A toy dog's two eyes must glow evenly through a black, curved visor 1.6 mm thick, and a child's finger may press on either eye with 20 N or try to pick it out. Measured from the point midway between the eyes, the visor has two oval openings, 13.6 mm wide and 17.8 mm high, centred 16.5 mm to each side, and two round screw posts about 4.5 mm thick that run backward at 4.5 mm to each side and 2.5 mm down. Behind each eye a light tube of 9.5 mm bore, centred 15 mm to the side, ends 3.0 mm behind the visor's outer face and backs up whatever lies between; 200,000 sets are needed a year.

Both eyes are one moulding, so there is one piece to fit and neither eye can be lost. A band 1.2 mm thick follows the inside of the visor with 0.1 mm of play, and the eyes stand forward from it through the openings until they are flush.

The band is about 20 mm high, which leaves 1.2 mm behind the visor above and below each opening, so an eye can't be picked out. Pushed inward, it meets the light tube after 0.1 mm.

Two 5 mm holes let the visor's posts through with room to spare, as the eyes themselves locate the band. The eyes are 0.1 mm smaller all round than their openings, and their sides have 0.6° of draft, so the piece leaves a plain two-part mould.

I choose polycarbonate, injection moulded, because it is tough under a finger. A milky grade softens the light of a single lamp, but a tube of 9.5 mm all the way lights only a circle, 38% of an oval of 13.4 × 17.6 mm, and a lens 2.9 mm thick can't spread that light evenly over the 4 mm that remain above and below. So with the tube as it is the eyes don't glow evenly, and before this piece is made I ask the tube's designer to widen its front end to 13.4 × 17.6 mm, centred 16.5 mm to the side like the eye. With a wall of 1.2 mm it is 15.8 × 20.0 mm outside, so it still backs up the band all round the eye, and clears the visor's posts by 1.8 mm.

I also ask for the tube in white. Straight from a lamp about 12 mm behind the lens, the top and bottom of the eye, 8.8 mm from its middle, get only 1 / (1 + (8.8 / 12)²)² = 42% of the middle's light; white walls throw more light there, where dark ones would swallow it. A lit sample must then show that the glow is even.

The model, in CadQuery:

```python
"""Eye lens. Two eyes on a band that lies behind the visor.

The origin is midway between the eyes, but 23.6 mm behind the visor's outer face; x runs to the side, y up along the visor and z forward through it.
"""

import math
import cadquery as cq

WALL = 1.6
DRAFT = 0.6
PLAY = 0.1  # a side, between mouldings that don't move
BOSS = 4.4
HEAD_SEAM = (0, 35.5, 2, 78.3, 29, 2.3, 2.6)
FACE_ROWS = (HEAD_SEAM, (9, 35.2, 2.3, 78, 29, 2.3, 2.6), (19, 33.5, 2.6, 72, 29, 2.2, 2.4), (28, 30, 6.5, 62, 29.5, 2.1, 2.3),
             (39, 27, 14, 55, 34, 2.1, 2.2), (50, 20, 22, 51, 37, 2.1, 2.1), (57, 9.5, 28.5, 45, 37, 2.1, 2))
BROW = cq.Location((0, 48.5, 9), (1, 0, 0), -40)  # in the head: the visor and all that lies behind it face along its z
VISOR_SCREWS = [(4.5, -2.5), (-4.5, -2.5)]
EYE_X, EYE_SIZE = 16.5, (6.7, 8.8)
LENS_THICK, LENS_BAND = 1.2, 20
BAFFLE_Z = 9.5


def slope(angle):
    return math.tan(math.radians(angle))


def inset(rows, wall, outward):
    """The rows of the surface that lies wall inside these. outward: the way in which each size grows."""
    start, end = rows[0][0], rows[-1][0]
    moved = []
    for k, row in enumerate(rows):
        shift = -wall * (row[0] - start) / (end - start)
        before, after = rows[max(k - 1, 0)], rows[min(k + 1, len(rows) - 1)]
        sizes = list(row)
        sizes[0] += shift
        for i, sign in enumerate(outward, 1):
            flare = sign * (after[i] - before[i]) / (after[0] - before[0])
            sizes[i] -= sign * (wall * math.hypot(1, flare) - shift * flare)
        moved.append(sizes)
    return moved


def faired(rows):
    """Rows along the cubic B-spline that has these as its control points, closest at its ends. It stops just short of its tip."""
    spans = len(rows) - 3
    knots = [0] * 3 + list(range(spans + 1)) + [spans] * 3
    last, count, fine = spans - 0.04, max(3 * spans, 8), []
    for t in (last * (0.2 * k / count + 0.8 * math.sin(math.pi * k / count / 2) ** 2) for k in range(count + 1)):
        span = min(int(t), spans - 1)
        points = list(rows[span:span + 4])
        for level in (1, 2, 3):
            for j in range(3, level - 1, -1):
                share = (t - knots[span + j]) / (knots[span + j + 4 - level] - knots[span + j])
                points[j] = [a + (b - a) * share for a, b in zip(points[j - 1], points[j])]
        fine.append(points[3])
    return fine


def oval(angle, full):
    """A point of the unit superellipse."""
    c, s = math.cos(math.radians(angle)), math.sin(math.radians(angle))
    r = (abs(c) ** full + abs(s) ** full) ** (-1 / full)
    return r * c, r * s


def ring(z, half, y0, y1, mid, above, below):
    """A closed section across z."""
    count, points = 32, []
    for angle in (360 * k / count for k in range(count)):
        c, s = oval(angle - 90, above if 90 < angle < 270 else below)
        points.append(cq.Vector(half * c, mid + s * (y1 - mid if s > 0 else mid - y0), z))
    return cq.Wire.assembleEdges([cq.Edge.makeSpline(points, periodic=True, parameters=list(range(count + 1)))])


def brow(wall=0):
    """The face, seen from the visor."""
    rows = inset(FACE_ROWS, wall, (1, -1, 1))
    z, _, _, _, mid, *full = rows[-1]
    rows.append([z, 0, mid, mid, mid, *full])
    face = cq.Solid.makeLoft([ring(*row) for row in faired(rows)])
    return cq.Workplane(obj=face.moved(BROW.inverse))


def eye_prisms():
    back, front = [[r + (20 - z) * slope(DRAFT) for r in EYE_SIZE] for z in (BAFFLE_Z, 30)]
    eye = (
        cq.Workplane("XY", origin=(EYE_X, 0, BAFFLE_Z))
        .ellipse(*back)
        .workplane(offset=30 - BAFFLE_Z)
        .ellipse(*front)
        .loft(ruled=True)
    )
    return eye.union(eye.translate((-2 * EYE_X, 0, 0)))


more = 2 * (30 - BAFFLE_Z) * slope(DRAFT)
band = (
    cq.Workplane("XY", origin=(0, 0, BAFFLE_Z))
    .rect(70 + more, LENS_BAND + more)
    .workplane(offset=30 - BAFFLE_Z)
    .rect(70, LENS_BAND)
    .loft(ruled=True)
    .intersect(brow(WALL + PLAY))
)
screws = (
    cq.Workplane("XY", origin=(0, 0, BAFFLE_Z))
    .pushPoints(VISOR_SCREWS)
    .circle((BOSS + 0.6) / 2)
    .extrude(30 - BAFFLE_Z)
)
lens = (
    brow()
    .intersect(eye_prisms())
    .union(band)
    .cut(brow(WALL + PLAY + LENS_THICK))
    .cut(screws)
)

result = lens
```
